- The hollow shaft on which a robot's claw rolls. It carries the palm in front and the grip motor inside.
- Datum: front face of the front bearing; x forward.
- Bearings: 30 mm bore, at x = −7 to 0 and −34 to −27, with a spacer between their inner rings.
- Gear: bore 29.94 mm, pressed on from behind at x = −46 to −34. It turns the shaft with up to 22 Nm.
- Grip motor: 26 mm across, face at x = −27, body behind. Pilot 10.9 × 2 mm, four M3 threads on a 16 mm circle, 8 mm shaft.
- Grip screw's thrust parts: 24 mm across, from x = −23 forward. A flat washer runs on the face behind them.
- Palm: 54 mm disc seated at x = 7, with a 24 mm spigot and four M4 screws on a 44 mm circle.
- Load: 98 N, 262 mm ahead of the datum.
- 100 a year.

Everything here is concentric, so it is turned and bored from bar. The motor needs a 26.2 mm bore inside a 30 mm bearing seat, which leaves a 1.9 mm wall exactly where the gear is pressed on. With the shaft at 30.01 mm the 0.07 mm interference squeezes that wall to roughly 410 MPa. That rules out mild steel and settles 42CrMo4. The same fit holds about 100 Nm, well over 22.

Bending is slight: 98 N × 262 mm / 1,565 mm³ = 16 MPa.

A 4 mm wall at x = −27 to −23 carries the motor. Its four M3 screws are countersunk, because the thrust washer runs on that face. Ahead of it the bore is 24 mm for the thrust parts and the palm's spigot.

A 33 mm shoulder bears on the front inner ring. The 54 mm flange starts 1 mm further on, so it clears the fixed face, and is 6 mm thick for the M4 threads.

The model, in CadQuery:

```python
"""Spindle. x points forward; the datum, the front face of the front bearing, is at x = 164 here."""

import cadquery as cq

THRUST_RACE = (10, 24, 4)
CLAW_FRONT = 164
GEAR_X = 118
SPINDLE_D = 30
GRIP_MOTOR_X = 137
GRIP_MOTOR_D = 26
GRIP_MOTOR_PCD = 16
SPINDLE_WALL = 4
PALM_X = 171
PALM_D = 54
PALM_PCD = 44
CLEAR = {2: 2.4, 2.5: 2.9, 3: 3.4, 4: 4.5, 5: 5.5, 6: 6.6, 8: 9}  # ISO 273
LEAD_IN = 0.4
SEAT_OVER = 0.01


def lead(x, r, dx, dr):
    """The two ends of a lead-in chamfer at the corner (x, r): first on the face, then on the round."""
    return [(x, r + dr * LEAD_IN), (x + dx * LEAD_IN, r)]


r, tail, room, bore, wall = (SPINDLE_D + SEAT_OVER) / 2, GEAR_X - 2, GRIP_MOTOR_D / 2 + 0.1, THRUST_RACE[1] / 2, GRIP_MOTOR_X + SPINDLE_WALL

spindle = (
    cq.Workplane("XY")
    .polyline([
        (tail, room), *lead(tail, r, 1, -1), (CLAW_FRONT, r), (CLAW_FRONT, r + 1.5), (CLAW_FRONT + 1, r + 1.5), (CLAW_FRONT + 1, PALM_D / 2), (PALM_X, PALM_D / 2),
        *lead(PALM_X, bore, -1, 1), (wall, bore), (wall, 4.5), (GRIP_MOTOR_X + 2, 4.5), (GRIP_MOTOR_X + 2, 5.5), (GRIP_MOTOR_X, 5.5), (GRIP_MOTOR_X, room),
    ])
    .close()
    .revolve(360, (0, 0, 0), (1, 0, 0))
)
spindle = (
    spindle.copyWorkplane(cq.Workplane("YZ", origin=(PALM_X, 0, 0)))
    .polarArray(PALM_PCD / 2, 45, 360, 4)
    .hole(4, PALM_X - CLAW_FRONT - 1)
)
spindle = (
    spindle.copyWorkplane(cq.Workplane("YZ", origin=(wall, 0, 0)))
    .polarArray(GRIP_MOTOR_PCD / 2, 45, 360, 4)
    .cskHole(CLEAR[3], 2.24 * 3, 90, SPINDLE_WALL)  # ISO 10642
)

result = spindle
```
